Glass racks stand on a sliding carriage. This is its side member, two to a carriage and 48 a year in all.

Datum: middle of its length, at its underside; y to the rear.
- End beams: 160 high, inner faces at y ±420. A 4 mm deck lies flush on top of everything, with a 90 mm hole over each pattern of screws.
- Two posts, 80 x 80 x 4, come up from the rail sliders to the underside at about y -335 and 344.
- Inside each post, four M8 screws with 13 mm heads, in a 40 x 40 pattern, hold the slider. They must be dropped in and tightened from above, through this part. Their lines lean 4° to the rear. The patterns' middles lie at y -333 and 348 at the underside, and at -322 and 360 at the top.

A full rack puts up to 40 kN on one side member, anywhere along it.

I use 80 x 160 x 4 tube in S235: as high as the end beams, as wide as the posts, and easy to weld to both. It is sawn to 840.

If the whole 40 kN stood midway between the posts, the moment would be 40 x 0.68 / 4 = 6.8 kN m. On a section modulus of 75 cm³ that is 91 MPa.

The screws decide the rest. Eight holes of 18 mm pass through both the top and the bottom wall, leaning 4° in line with the screws. A 13 mm head and its key go through with room to spare. The holes lie over the posts, where a load between the posts bends the tube least. A load on the front end beam, about 125 beyond the post, is the worse case there: some 5 kN m on a drilled section of 53 cm³, about 95 MPa. That is well under the yield of 235.

The model, in build123d:

```python
"""Carriage side.

The origin is the middle of the tube's rear end; z runs to the front and y up.
The sizes of the glass loader's linkage serve only to work out RACK_LEAN, the lean of the screws.
"""

import math
from build123d import *

PASS_HEIGHT = 940
SHEET = (3100, 2060, 6)
PIVOT_Z = 650
ARM_LEAN, ARM_SET, ARM_LENGTH = 6, 245, 1995  # of the glass loader's arms
BEAM_LEAN = 20  # of the suction bars from upright
CUP_FACE = 360  # from the beam's axis
CUP_PRESS = 12  # how far the sheet pushes the sprung cups back at each end of the swing
MAST_TILT, MAST_FOOT, MAST_PIN = 35, -68, 1645
ANCHOR_Y = -2060
CRANK_THROW, ROCKER_THROW = 255, 360
SWING = 2 * math.degrees(math.asin(CRANK_THROW / ROCKER_THROW))


def polar(length, angle):
    """(y, z) at an angle from upright, positive toward the rack."""
    return Vector(length * math.sin(math.radians(angle)), length * math.cos(math.radians(angle)))


def heading(v):
    return math.degrees(math.atan2(v.X, v.Y))


def knee(a, near, b, far):
    """The point that lies near from a and far from b, on the right of the line from a to b."""
    span = (b - a).length
    return a + polar(near, heading(b - a) + math.degrees(math.acos((near**2 + span**2 - far**2) / (2 * near * span))))


BEAM_H = 280
PIVOT = Vector(0, PIVOT_Z)
ARM_REACH = math.hypot(ARM_SET, ARM_LENGTH)
ARM_ANGLE = heading(Vector(ARM_SET, ARM_LENGTH)) - ARM_LEAN
ARM_DOWN = -math.degrees(math.acos((PASS_HEIGHT + SHEET[2] + CUP_FACE - CUP_PRESS - PIVOT_Z) / ARM_REACH))
MAST_ARM = Vector(MAST_FOOT, BEAM_H / 2) + polar(MAST_PIN, -MAST_TILT)
BEAM_AT, BEAM_DOWN, BEAM_UP = (PIVOT + polar(ARM_REACH, angle) for angle in (ARM_ANGLE, ARM_DOWN, ARM_DOWN + SWING))
MAST_AT, MAST_DOWN = (at + polar(MAST_ARM.length, heading(MAST_ARM) + lean) for at, lean in ((BEAM_AT, BEAM_LEAN), (BEAM_DOWN, 90)))
MAST_MID, MAST_WAY = (MAST_AT + MAST_DOWN) / 2, MAST_AT - MAST_DOWN
ANCHOR_AT = Vector(ANCHOR_Y, MAST_MID.Y - (ANCHOR_Y - MAST_MID.X) * MAST_WAY.X / MAST_WAY.Y)
ROD_LENGTH = (MAST_AT - ANCHOR_AT).length
RACK_LEAN = heading(knee(BEAM_UP, MAST_ARM.length, ANCHOR_AT, ROD_LENGTH) - BEAM_UP) - heading(MAST_ARM)
RAIL = (80, 160, 4)
CARRIAGE_Y = -1190
CARRIAGE_Z = 820
CARRIAGE_L = 1000
SLIDER_SPAN = 680
SIDE_L, SLIDER_DRIVER = CARRIAGE_L - 2 * RAIL[0], 18
SLIDER_BOLTS = 40
TRACK_Z = 712


def box_section(width, height, wall):
    with BuildSketch() as section:
        RectangleRounded(width, height, 2 * wall)
        RectangleRounded(width - 2 * wall, height - 2 * wall, wall, mode=Mode.SUBTRACT)
    return section.sketch


TRACK = Pos(0, CARRIAGE_Y, TRACK_Z) * Rot(-RACK_LEAN, 0, 0)
SIDE_MOUTH = Pos(0, CARRIAGE_Y + SIDE_L / 2, CARRIAGE_Z + RAIL[1] / 2) * Rot(90, 0, 0)  # on the carriage's rear beam, with z toward the front one

with BuildPart() as beam:
    extrude(box_section(*RAIL), amount=SIDE_L)
    with Locations(SIDE_MOUTH.inverse() * TRACK), GridLocations(1, SLIDER_SPAN, 1, 2), GridLocations(SLIDER_BOLTS, SLIDER_BOLTS, 2, 2):
        Hole(SLIDER_DRIVER / 2)

result = beam.part
```
